This fastener keeps the blade hub of a textile cutter on its fixed axle by clamping the inner ring of a 6 x 13 x 5 mm ball bearing. Taking the bearing's front face as datum, the axle ends 0.1 mm behind it with an M4 hole threaded 7.5 mm deep, whose hand may be chosen; the inner ring's land is 8.2 mm across; a nut with a 9.5 mm bore turns around the head, and a closed cap turns 3.7 mm in front. The hub runs anticlockwise as seen from the front, at 850 rpm, with up to 40 N of thrust; 500 a year.

Bearing drag always pulls this screw anticlockwise, which would work a normal thread loose. A left-hand M4 is tightened by the same drag. Few stock screws are left-hand, so I turn it from free-cutting steel and blacken it.

The head is 7.8 mm across. It stays on the inner ring's land, clear of the outer ring, and leaves 0.85 mm to the turning nut. At 2.4 mm high it also keeps 1.3 mm from the cap.

The shank is 6 mm long, so it can't bottom in the hole, and a relief under the head lets the thread be cut cleanly. The axle stops short of the bearing's face, so the head clamps the ring and not the axle. A 1.2 mm slot takes a plain screwdriver. Even if all 40 N of thrust pulled on the 2.95 mm relief, that would be only 6 MPa.

The model, in CadQuery:

```python
"""Wheel screw."""

import cadquery as cq

PITCH = 0.7  # ISO metric coarse, M4
RELIEF = 1.3  # width of the thread's relief

# A thread from its chamfered tip up to a relief under the shoulder.
stud = (
    cq.Workplane("XY", origin=(0, 0, -6))
    .circle(4 / 2)
    .extrude(6 - RELIEF)
    .faces("<Z")
    .edges()
    .chamfer(0.6 * PITCH)
)
relief = cq.Workplane("XY").circle((4 - 1.5 * PITCH) / 2).extrude(-RELIEF)

head = cq.Workplane("XY").circle(7.8 / 2).extrude(2.4).faces(">Z").edges().chamfer(0.4)
slot = cq.Workplane("XY", origin=(0, 0, 1.2)).rect(8, 1.2).extrude(1.8)

screw = head.union(relief).union(stud).cut(slot)

result = screw
```
